Each axis of a three-axis gantry has one flag on its slider, which trips slotted light sensors at the ends of its stroke. One flag must serve all three axes: 600 a year.

- It is held by two M3 screws 12 mm apart along the travel. Datum: their line, and the face that the flag is screwed to.
- The slots begin 3.5 mm below that line on X and Y and 8.5 on Z. They are 10.5 deep.
- The slots are 5 mm wide. Their walls lie at least 1.5 behind and 2.5 in front of the mounting face.
- The end sensors are 429, 426 and 176 mm apart; at least 400, 400 and 150 mm of travel must stay between trips.
- The sensor must stay blocked from its trip to the bumper, up to 15 mm further.
- No load. Indoors, speeds up to 2 m/s.

The length decides the stroke. Free travel is the sensors' distance less the flag, so 176 - 150 allows 26 mm at most, and the overrun needs more than 15. I take 24, which leaves 405, 402 and 152 mm.

It reaches 12.5 mm below the screws. On X and Y that ends 1.5 mm above the slot's floor. On Z it enters only 4 mm, and whether this blocks the beam safely is to be tested. The alternative is a second, longer flag.

At 1.5 mm thick it keeps 1 mm from the nearest slot wall and is stiff enough to stay there. It is a flat piece, 24 × 16 mm with 2 mm corners and two 3.4 mm holes, so it is laser-cut from stainless 304 and tumbled. It needs no coating.

The part in build123d (millimetres):

```python
"""Flag."""

import math
from types import SimpleNamespace as Sizes
from typing import NamedTuple
from build123d import *

DOWN = (0, 0, -1)
BOTH = (-1, 1)
PITCH = {2.5: 0.45, 3: 0.5, 4: 0.7, 5: 0.8, 12: 1.5}  # ISO metric coarse, and the cable glands' M12 x 1.5
CLEARANCE = {2.5: 2.9, 3: 3.4, 4: 4.5, 5: 5.5}
COUNTERBORE = {2.5: 5, 3: 6, 4: 8, 5: 9.5}
SUNK_HEAD = {3: (6.72, 1.86, 2)}  # ISO 10642
DRILL_POINT = 118
SLOT_SPARE = 2  # the second dowel of each pair lies in a slot that is so much longer than wide
FLAG = Sizes(length=24, above=3.5, below=12.5, screws=12, thick=1.5)  # above and below its screws


class Holes(NamedTuple):
    """A set of like holes. depth is that of the full diameter, or of the thread."""
    kind: str  # drill, tap, ream, bore, mill or slot
    d: float
    into: tuple
    mouths: list
    depth: float
    through: bool = False
    screw: int = 0  # the screw that it clears
    head: tuple = ()  # counterbore: diameter, depth
    sink: float = 0  # countersink: diameter
    pilot: float = 0  # depth of a tap drill that runs on through
    lead: float = 1  # how far a reamer stops short of its drill
    along: tuple = ()  # the way that a slot is long

    @property
    def drilled(self):
        """How deep the drill goes."""
        spare = {"tap": 3 * PITCH.get(self.d, 0), "ream": self.lead}.get(self.kind, 0)
        return self.pilot or self.depth + (0 if self.through else spare)


def clear(screw, into, mouths, thick, grip=None, sunk=False):
    """Clearance holes; with grip, counterbored until so much is left."""
    head = (COUNTERBORE[screw], thick - grip) if grip else ()
    return Holes("drill", CLEARANCE[screw], into, mouths, thick, True, screw, head, SUNK_HEAD[screw][0] if sunk else 0)


def slot_shape(holes):
    with BuildPart() as slot:
        with BuildSketch():
            SlotOverall(holes.d + SLOT_SPARE, holes.d)
        extrude(amount=holes.depth)
    return slot.part


def hole_shape(holes):
    """What one hole takes away, along z from its mouth."""
    r, rim = holes.d / 2, [(0, 0)]
    if max(map(abs, holes.into)) < 1:  # a slanted hole begins above its face
        rim = [(0, -r), (r, -r)]
    if holes.head:
        rim += [(holes.head[0] / 2, 0), (holes.head[0] / 2, holes.head[1]), (r, holes.head[1])]
    elif holes.sink:
        rim += [(holes.sink / 2, 0), (r, holes.sink / 2 - r)]
    else:
        rim += [(r, 0)]
    rim.append((r, holes.depth))
    if holes.through or holes.kind in ("bore", "mill"):
        rim.append((0, holes.depth))
    else:
        core = {"tap": r - PITCH.get(holes.d, 0) / 2, "ream": r - 0.1}.get(holes.kind, r)
        point = 0 if holes.pilot else core / math.tan(math.radians(DRILL_POINT / 2))
        rim += [(core, holes.depth), (core, holes.drilled)] * (core < r) + [(0, holes.drilled + point)]
    with BuildPart() as hole:
        with BuildSketch(Plane.XZ):
            Polygon(*dict.fromkeys(rim), align=None)
        revolve(axis=Axis.Z)
    return hole.part


def drill(table):
    """Cuts each set of holes in the table from the part that is being built."""
    for holes in table.values():
        shape = slot_shape(holes) if holes.along else hole_shape(holes)
        with Locations(*[Plane(mouth, x_dir=holes.along or None, z_dir=holes.into).location for mouth in holes.mouths]):
            add(shape, mode=Mode.SUBTRACT)


FLAG_HOLES = {"screws": clear(3, DOWN, [(s * FLAG.screws / 2, 0, FLAG.thick) for s in BOTH], FLAG.thick)}

with BuildPart() as flag:
    with BuildSketch():
        with Locations((0, (FLAG.above - FLAG.below) / 2)):
            RectangleRounded(FLAG.length, FLAG.above + FLAG.below, 2)
    extrude(amount=FLAG.thick)
    drill(FLAG_HOLES)

result = flag.part
```
